Children hang from this part on monkey bars, and climb on it at the end legs. A set has eight, so 16,000 are needed a year.

- It joins two parallel timbers, each 35 mm thick, with centres 520 mm apart. It lies on their edges.
- Datum: the middle between the timbers. A 6 mm lag screw with a 13.6 mm flange enters each timber's edge 260 mm from there.
- Nothing may stand out beyond the timbers' outer faces.
- The grip must suit the hands of children from 3 to 10 and must not turn.
- A 50 kg child hangs from the middle with 500 N.
- Rain must not collect in it, and frost must not split it.

Steel tube of 25 x 1.5 suits a child's hand and is stiff for its weight. In the middle 500 N x 520 / 4 gives 65 N·m. A 4 drain hole in the underside weakens the tube just there, and the stress is about 125 MPa against a yield of 235. On the legs this hole faces sideways, so alone it would leave water in the lower half of the tube in three of the eight rungs. A second hole in the middle would not empty them, since the hollow widens towards the pressed ends and reaches over 6 lower there. So each end has a 4 hole too, 7 inside the flat, through one wall only and a quarter turn round from the first. Both are drilled after the pressing, and the leg rungs must be fitted with them downward. A foot's load bends the tube there with only 250 N x 24.5, or 6 N·m. On the monkey bars these holes lie at mid-height, where bending hardly stresses the tube.

A round end would rock on the timber and give a screw poor hold. So the last 35 at each end, the timber's full thickness, is pressed flat. That makes a pad 3 thick and 38 wide, which seats the screw's flange and keeps the rung from turning. The tube swells back to round over the next 30, in the clear space between the timbers.

The whole rung is 555 long, flush with the outer faces. The ends are punched 6.6 for the screws, and the piece is powder coated.

The part in FreeCAD (millimetres):

```python
"""Rung. A tube along X whose ends are pressed flat for the width of a rail."""

import math
import FreeCAD as App
import Part
from FreeCAD import Vector

def pair(half, middle=0): return middle - half, middle + half


POST_T = 35
MONKEY_GAUGE = 520
RUNG_D = 25
RUNG_WALL = 1.5
RUNG_DRAIN = 4
RUNG_END_DRAIN = 7  # from the flats to the end drains
M6_HOLE = 6.6

end, flat_w, bore_d = (MONKEY_GAUGE + POST_T) / 2, math.pi * (RUNG_D - RUNG_WALL) / 2 + RUNG_WALL, RUNG_D - 2 * RUNG_WALL
shut, full = end - POST_T, end - POST_T - 1.2 * RUNG_D
outside = [(end, flat_w, 2 * RUNG_WALL), (shut, flat_w, 2 * RUNG_WALL), (full, RUNG_D + 0.1, RUNG_D)]
inside = [(shut - 0.5, flat_w - 2 * RUNG_WALL, 0.3), (full, bore_d + 0.1, bore_d)]


def slot(x, wide, high):
    """A slot across X, with its round ends along Y."""
    r = high / 2
    y = wide / 2 - r
    return Part.Wire([
        Part.LineSegment(Vector(x, -y, r), Vector(x, y, r)).toShape(),
        Part.Arc(Vector(x, y, r), Vector(x, y + r, 0), Vector(x, y, -r)).toShape(),
        Part.LineSegment(Vector(x, y, -r), Vector(x, -y, -r)).toShape(),
        Part.Arc(Vector(x, -y, -r), Vector(x, -y - r, 0), Vector(x, -y, r)).toShape(),
    ])


def lofted(half):
    """A ruled loft through the slots of one half and their mirror images."""
    sections = [(-x, wide, high) for x, wide, high in half] + half[::-1]
    return Part.makeLoft([slot(*section) for section in sections], True, True)


rung = lofted(outside).cut(lofted(inside))
for x in pair(MONKEY_GAUGE / 2):
    rung = rung.cut(Part.makeCylinder(M6_HOLE / 2, RUNG_D, Vector(x, 0, -RUNG_D / 2)))
rung = rung.cut(Part.makeCylinder(RUNG_DRAIN / 2, RUNG_D, Vector(0, 0, -RUNG_D)))  # drain
# The end drains go through one wall, which is the lower one on the legs
for x in pair(shut - RUNG_END_DRAIN):
    rung = rung.cut(Part.makeCylinder(RUNG_DRAIN / 2, flat_w, Vector(x, 0, 0), Vector(0, 1, 0)))

result = rung
Part.show(result)
```
